This cover closes one end of a solenoid valve's block and backs up the spring that returns its spool. The valve works indoors and out in the rain.

Positions are from the centre of the block's end face, seen from outside:

- The end face is 27 mm wide and 40 mm high. The left edge is flush with a mounting pad, so nothing may stand out there.
- The spool slides in a 12 mm bore, 2.5 mm above centre. At the end of its 5 mm stroke it stands 0.75 mm out of the face.
- The spring, 7 mm outside, lies on the spool's axis. Its outer end must rest 4.5 mm beyond the face, and it pushes with 61 to 73 N.
- The block has two M3 threads, 6 mm deep: one 9.5 mm left and 15.5 mm up, one 9.5 mm right and 15.5 mm down.
- The spool's seals keep pressure out of this room, but air must pass freely in and out as the spool moves.

Yearly need: 2,000.

With no pressure to hold, the cover needs no seal; it only has to seat the spring and let the spool's end room breathe. It is a 26.6 x 40 mm plate, flush with the block on all sides but the left, milled from 6061-T6 flat bar. It is anodised and painted outside against the weather. A flush left edge could stand out at the mounting pad: M3 screws in 3.4 mm holes leave 0.2 mm of play, and the paint adds to it. That edge is therefore milled back 0.4 mm. This leaves 0.6 mm of wall beside the upper screw's counterbore, enough where nothing bears on it.

Two bores share the spool's axis, 2.5 mm above centre. The first, 13 mm across and 1.5 mm deep, gives the emerging spool 0.75 mm to spare ahead. The second, 7.3 mm across, centres the 7 mm spring and ends 4.5 mm from the joint.

A 2 mm vent straight out through the plate would not suit the rain. It would open in an upright face, so the returning spool would draw in water that runs over it, and the 13 mm bore would keep up to 5.5 mm of it below the vent. Instead, a slot in the joint face, 3 mm wide and 1.5 mm deep, runs from the 13 mm bore straight down to the lower edge, where it breathes and drains.

The plate is 6.5 mm thick, which leaves 2 mm behind the spring. At 73 N that floor sees 73 / (π × 7.3 × 2) = 1.6 MPa of shear.

Counterbores 3.2 mm deep sink the 3 mm heads of two M3 x 8 screws, which then reach 4.7 mm into the block.

The model, in CadQuery:

```python
"""Spring cover, drawn upside down.

The joint lies on z = 0 and the outside faces +z. Seen from outside, +x is left and +y is down.
"""

import cadquery as cq

BLOCK_W = 27
BLOCK_H = 40
END_T = 6.5
SPOOL_D = 12
SPOOL_BORE = 7.3
SPOOL_Z = 2.5
SPRING_SEAT = 4.5
BLOCK_SCREWS = [(-9.5, 15.5), (9.5, -15.5)]
SUNK = 3.2  # depth of the counterbores
SETBACK = 0.4  # keeps the left edge clear of the mounting pad
SLOT_W, SLOT_DEPTH = 3, 1.5  # vent and drain in the joint face


def end_block(length, sunk):
    """A cover along z with two sunk screws."""
    return (
        cq.Workplane("XY")
        .box(BLOCK_W, BLOCK_H, length, centered=(True, True, False))
        .faces(">Z")
        .workplane()
        .pushPoints(BLOCK_SCREWS)
        .cboreHole(3.4, 6, sunk)
    )


COVER_BORES = [(SPOOL_D + 1, 1.5), (SPOOL_BORE, SPRING_SEAT)]  # room for the spool's end, and spring seat

cover = end_block(END_T, SUNK)
for d, depth in COVER_BORES:
    cover = cover.cut(cq.Workplane("XY").center(0, -SPOOL_Z).circle(d / 2).extrude(depth))

# The slot runs from the spool's axis out through the lower edge
cover = cover.cut(cq.Workplane("XY").center(0, -SPOOL_Z).box(SLOT_W, BLOCK_H, SLOT_DEPTH, centered=(True, False, False)))
cover = cover.cut(cq.Workplane("XY").center(BLOCK_W / 2, 0).box(2 * SETBACK, BLOCK_H, END_T, centered=(True, True, False)))

result = cover
```
